A robot gripper hangs on a plate behind it. This part joins the two on the right side. Datum: the gripper's back, on the robot wrist's axis; x to the right, z up.

- Gripper: M5 slot nuts at x 32.5, anywhere from z −106 to 94. Each takes an M5×12 screw.
- Plate: its face is 24 mm off the back, x up to 47.5, z ±60. It has M6 screw holes at x 42, z ±55, and 6.05 mm locating holes at x 37.5, z 44 and −40.
- The plate has a key hole at x 32.5, z 56.2, to tighten one M5 screw after it is fitted.
- Before its screws go in, the gripper hangs on the locating holes: 11 N for this side.
- An 8 mm tube, a 6 mm tube and a cable must leave sideways past the wrist.
- Overshoot pushes with 250 N on this side.
- 400 a year.

Tubes have to cross the part while force passes along it, so I make a bar with a long window, milled from 6061-T6.

The bar is 22 mm wide, 24 mm deep to fill the gap, and 140 mm long. The window is 100 × 18 mm, ample for both tubes and the cable. It leaves solid ends, which carry the push and all the screws.

The upper M5 hole lies under the key hole. The lower one is at z −70, below the plate, so a key reaches it directly. Both are counterbored to leave 6.7 mm under the head, which suits a 12 mm screw. The M6 threads are 13 mm deep.

Two holes, 0.02 mm under 6 mm, take pressed dowels for the plate. They fall across the window, so only a 3 mm wall grips them. That is enough for 11 N of hanging weight; the screws must carry the working load.

CAD program (build123d, mm):

```python
"""Right rail."""

from math import radians, tan
from build123d import *

BODY_PITCH = 50
REAR_SLOT_X = 7.5
LEAD = 0.3


def cone_length(wide, narrow, angle):
    return (wide - narrow) / 2 / tan(radians(angle / 2))


M6 = (6, 1, 5)
M5_CLEAR = 5.5
BRACKET_W, EDGE_C = 95, 0.5
RAIL_D, RAIL_TOP, RAIL_BOTTOM = 24, 62.5, -77.5
RAIL_W = 22
WINDOW_L, WINDOW_W, WINDOW_R = 100, 18, 6.5
DOWEL_D, DOWEL_X, DOWEL_ZS = 6, 37.5, (-40, 44)  # unequal, so that the gripper goes on one way up only
DOWEL_PRESS = 0.02
EAR_SCREW_X, EAR_SCREW_Z = 42, 55  # heads flush with the edge
EAR_TAP, EAR_DRILL = 13, 16
RAIL_SCREW_X = BODY_PITCH / 2 + REAR_SLOT_X
RAIL_SCREW_ZS, RAIL_CBORE_D, RAIL_GRIP = (56.2, -70), 9, 6.7
HANGING = (Align.CENTER, Align.CENTER, Align.MAX)
PLUS_Y = (0, 1, 0)


def facing(point, way):
    """A place at point whose own z axis looks along way."""
    return Location(Plane(point, x_dir=(0, 1, 0) if way[0] else (1, 0, 0), z_dir=way))


def led_in_hole(d, depth=None, lead=LEAD, angle=90):
    """A hole with a chamfered mouth, at the current locations."""
    Hole(d / 2, depth)
    Cone(d / 2, d / 2 + lead, cone_length(2 * lead, 0, angle), align=HANGING, mode=Mode.SUBTRACT)


def tapped_hole(thread, tapped, drilled):
    """A blind thread, drawn at its major diameter, with the tap drill's hole below it."""
    Hole(thread[0] / 2, tapped)
    Hole(thread[2] / 2, drilled)


with BuildPart() as rail:
    with BuildSketch(Plane.YZ.offset(BRACKET_W / 2)):
        with Locations((0, RAIL_BOTTOM)):
            Rectangle(RAIL_D, RAIL_TOP - RAIL_BOTTOM, align=Align.MIN)
        with Locations((RAIL_D / 2, 0)):
            RectangleRounded(WINDOW_W, WINDOW_L, WINDOW_R, mode=Mode.SUBTRACT)
    extrude(amount=-RAIL_W)
    chamfer(rail.faces().filter_by(Plane.YZ).edges(), EDGE_C)
    with Locations([facing((RAIL_SCREW_X, RAIL_D, z), PLUS_Y) for z in RAIL_SCREW_ZS]):
        CounterBoreHole(M5_CLEAR / 2, RAIL_CBORE_D / 2, RAIL_D - RAIL_GRIP)
    with Locations([facing((EAR_SCREW_X, RAIL_D, way * EAR_SCREW_Z), PLUS_Y) for way in (-1, 1)]):
        tapped_hole(M6, EAR_TAP, EAR_DRILL)
    with Locations([facing((DOWEL_X, RAIL_D, z), PLUS_Y) for z in DOWEL_ZS]):
        led_in_hole(DOWEL_D - DOWEL_PRESS, RAIL_D / 2)

result = rail.part
```
